Driven by a strain wave gear's cup, this shaft delivers 18 N m at peak and bears 300 N sideways at 62 mm and 400 N along its axis. All stations count forward from the cup's face, which has a 23 mm rim, an 11 mm bore and six M3 screws on a 17 mm circle, over a 0.15 mm friction shim. A KM5 nut (M25 x 1.5) lies from 1 to 8 mm, two 25 x 42 x 9 bearings from 8 to 26 mm, a 25 mm lip seal from 29 to 34 mm, and a pressed hub with an 18 mm bore from 51.5 to 74.5 mm, with a 6 x 6 x 18 key centred at 62.25 mm. Grease lies behind the seal and workshop air ahead of it. 1,500 shafts are needed each year.

The bearings fix the 25 mm diameter, and strength follows easily: 300 N gives 10.9 N m at the front bearing's face, or 7 MPa. I choose 42CrMo4 for the small threads and for a hardened seal land. The shaft is turned, then ground between centres.

A 10.99 mm spigot centres the cup. The nut pulls both inner rings against a 29 mm collar. The bearing seat is 25.005 mm and the seal's land 24.98 mm, with a 25° cone at its front end to open the lip.

The hub's seat is 18.025 mm for a press fit, so the key adds no play. At 18 N m that section sees 16 MPa before the keyway's notch effect.

The tightest place is the thread relief, turned to 22.7 mm. It leaves 1.35 mm of wall outside the cup's M3 holes.

The part in FreeCAD (millimetres):

```python
"""Output shaft."""

import math
import FreeCAD as App
import Part
from FreeCAD import Vector

COVER_L = 38.5
BAND_L = 4.5
MOTOR_L = 80
GEAR_L = 64.5
PILOT_L = 2
NECK_D, NECK_L = 25, 13
X_BAND = COVER_L
X_MOTOR = X_BAND + BAND_L
X_JOINT = X_MOTOR + MOTOR_L
X_MOUNT = X_JOINT + GEAR_L
X_HUB = X_MOUNT + PILOT_L + NECK_L
THREADS = {2.5: (0.45, 2.9, 4.5, 2), 3: (0.5, 3.4, 5.5, 2.5), 4: (0.7, 4.5, 7, 3), 5: (0.8, 5.5, 8.5, 4)}
DRILL_POINT = 140
PLAY = 0.02  # pilots and slip fits, off the shaft
BEARING_PRESS = 0.005  # about the middle of a k5 seat; the seal's land is PLAY under size
LEAD_IN = 0.4
SEAL_LEAD_ANGLE, SEAL_LEAD_D = 25, {10: 8.4, 25: 22.5}  # the cone that leads a lip onto its shaft, DIN 3760
CENTRE_D, CENTRE_ANGLE = 3.8, 60  # the shafts are ground between centres
SPLINE_W = 6
GEAR_SCREWS = 6
SET_L = 28.5
BOSS_D, BOSS_BORE, BOSS_T, BOSS_PCD = 23, 11, 3, 17
CAM_HUB_L = 4
SPLINE_DEPTH = 12.5  # its seat, from the joint
X_SPLINE = X_JOINT + SPLINE_DEPTH
X_CAM = X_SPLINE - SPLINE_W - CAM_HUB_L
X_CUP = X_CAM + SET_L
FRICTION_T = 0.15  # diamond shim under the cup: the six screws grip 70 N m with it, 21 without
OUTPUT_BEARING = (NECK_D, 42, 9)
NUT_T = 7
THREAD_L, THREAD_RELIEF_D, THREAD_RELIEF_L = 6, 22.7, 2.5
COLLAR_D, COLLAR_L = 29, 2
X_INNER_BEARING = X_CUP + 1 + NUT_T
X_OUTER_BEARING = X_INNER_BEARING + OUTPUT_BEARING[2]
X_COLLAR = X_OUTER_BEARING + OUTPUT_BEARING[2]
OUTPUT_D, OUTPUT_L, HUB_PRESS = 18, 24.5, 0.025  # the hub is pressed on cold, with 15 kN at most, and grips 20 N m or more without its key
HUB_SINK_H = 3
KEY_W = 6
KEY_L = 18
KEY_IN_SHAFT = 3.5
KEY_PRESS = 0.025  # P9 in the shaft; JS9 in the hub
X_KEY = X_HUB + (HUB_SINK_H + OUTPUT_L) / 2
TAP_BOSS = 7.5


def polar(radius, angle):
    return radius * math.cos(math.radians(angle)), radius * math.sin(math.radians(angle))


def circle_of(pcd, count, start=0):
    return [polar(pcd / 2, start + k * 360 / count) for k in range(count)]


BOSS_HOLES = circle_of(BOSS_PCD, GEAR_SCREWS)


def stepped(start, steps, edge=LEAD_IN):
    """The (radius, z) outline of a shaft from (diameter, end) steps, with a chamfer on each open corner."""
    points = []
    for k, (d, end) in enumerate(steps):
        r, z = d / 2, steps[k - 1][1] if k else start
        before, after = (r - steps[n][0] / 2 if 0 <= n < len(steps) else math.inf for n in (k - 1, k + 1))
        first, last = min(edge, before), min(edge, after)
        points += [(r - first, z), (r, z + first)] if first > 0 else [(r, z)]
        points += [(r, end - last), (r - last, end)] if last > 0 else [(r, end)]
    return [p for k, p in enumerate(points) if not k or math.dist(p, points[k - 1]) > 1e-6]


def with_seal_lead(outline, size):
    """A shaft's outline with a cone in place of the chamfer at the front end of a seal's land."""
    k = max(k for k, (r, _) in enumerate(outline) if abs(2 * r - size) < 0.05)
    r, small, end = outline[k][0], SEAL_LEAD_D[size] / 2, outline[k + 1][1]
    return [*outline[:k], (r, end - (r - small) / math.tan(math.radians(SEAL_LEAD_ANGLE))), (small, end), *outline[k + 2:]]


def flat(points):
    """A face in the XZ plane from (radius, z) points."""
    corners = [Vector(r, 0, z) for r, z in points]
    return Part.Face(Part.makePolygon(corners + corners[:1]))


def section(outside):
    """Half of a round piece's section, between an outline and the axis."""
    return flat([*outside, (0, outside[-1][1]), (0, outside[0][1])])


def drill_depth(size, depth):
    return depth + 2 * THREADS[size][0]


def blind_thread(size, depth):
    """What a blind tapped hole takes away, down from z = 0."""
    core, deep = (size - THREADS[size][0]) / 2, drill_depth(size, depth)
    tip = deep + core / math.tan(math.radians(DRILL_POINT / 2))
    half = flat([(0, 0), (size / 2, 0), (size / 2, -depth), (core, -depth), (core, -deep), (0, -tip)])
    return half.revolve(Vector(0, 0, 0), Vector(0, 0, 1), 360)


def centre_hole():
    height = CENTRE_D / 2 / math.tan(math.radians(CENTRE_ANGLE / 2))
    return Part.makeCone(0, CENTRE_D / 2, height, Vector(0, 0, -height))


def from_below(points, z=0):
    return [App.Placement(Vector(x, y, z), App.Rotation(Vector(1, 0, 0), 180)) for x, y in points]


OUTPUT_STEPS = [(d, x - X_CUP) for d, x in [
    (BOSS_BORE - PLAY / 2, X_CUP + FRICTION_T),
    (NECK_D, X_CUP + THREAD_L),
    (NECK_D + BEARING_PRESS, X_COLLAR),
    (COLLAR_D, X_COLLAR + COLLAR_L),
    (NECK_D - PLAY, X_HUB + HUB_SINK_H),
    (OUTPUT_D + HUB_PRESS, X_HUB + OUTPUT_L)]]
SPIGOT_L = BOSS_T - 0.5


def output_outline(steps):
    """The nut's thread starts with a chamfer from the rim of the cup's seat."""
    outline = with_seal_lead(stepped(-SPIGOT_L, steps), NECK_D)
    r = steps[1][0] / 2
    return [*outline[:3], (BOSS_D / 2, FRICTION_T), (r, FRICTION_T + r - BOSS_D / 2), *outline[5:]]


def key_seat():
    """A round-ended slot along the shaft, up from the key's floor."""
    r = (KEY_W - KEY_PRESS) / 2
    y, z = OUTPUT_D / 2 - KEY_IN_SHAFT, X_KEY - X_CUP
    low, high = z - KEY_L / 2, z + KEY_L / 2
    a, b = Vector(-r, y, low + r), Vector(-r, y, high - r)
    c, d = Vector(r, y, high - r), Vector(r, y, low + r)
    outline = Part.Wire([
        Part.LineSegment(a, b).toShape(),
        Part.Arc(b, Vector(0, y, high), c).toShape(),
        Part.LineSegment(c, d).toShape(),
        Part.Arc(d, Vector(0, y, low), a).toShape()])
    return Part.Face(outline).extrude(Vector(0, KEY_W, 0))


shaft = section(output_outline(OUTPUT_STEPS)).revolve(Vector(0, 0, 0), Vector(0, 0, 1), 360)

relief = Part.makeCylinder(COLLAR_D / 2, THREAD_RELIEF_L, Vector(0, 0, THREAD_L))
relief = relief.cut(Part.makeCylinder(THREAD_RELIEF_D / 2, THREAD_RELIEF_L, Vector(0, 0, THREAD_L)))
shaft = shaft.cut(relief)

shaft = shaft.cut(key_seat())

for place in from_below(BOSS_HOLES, FRICTION_T):
    shaft = shaft.cut(blind_thread(3, TAP_BOSS).transformed(place.toMatrix()))

for place in [*from_below([(0, 0)], -SPIGOT_L), App.Placement(Vector(0, 0, OUTPUT_STEPS[-1][1]), App.Rotation())]:
    shaft = shaft.cut(centre_hole().transformed(place.toMatrix()))

result = shaft
Part.show(result)
```
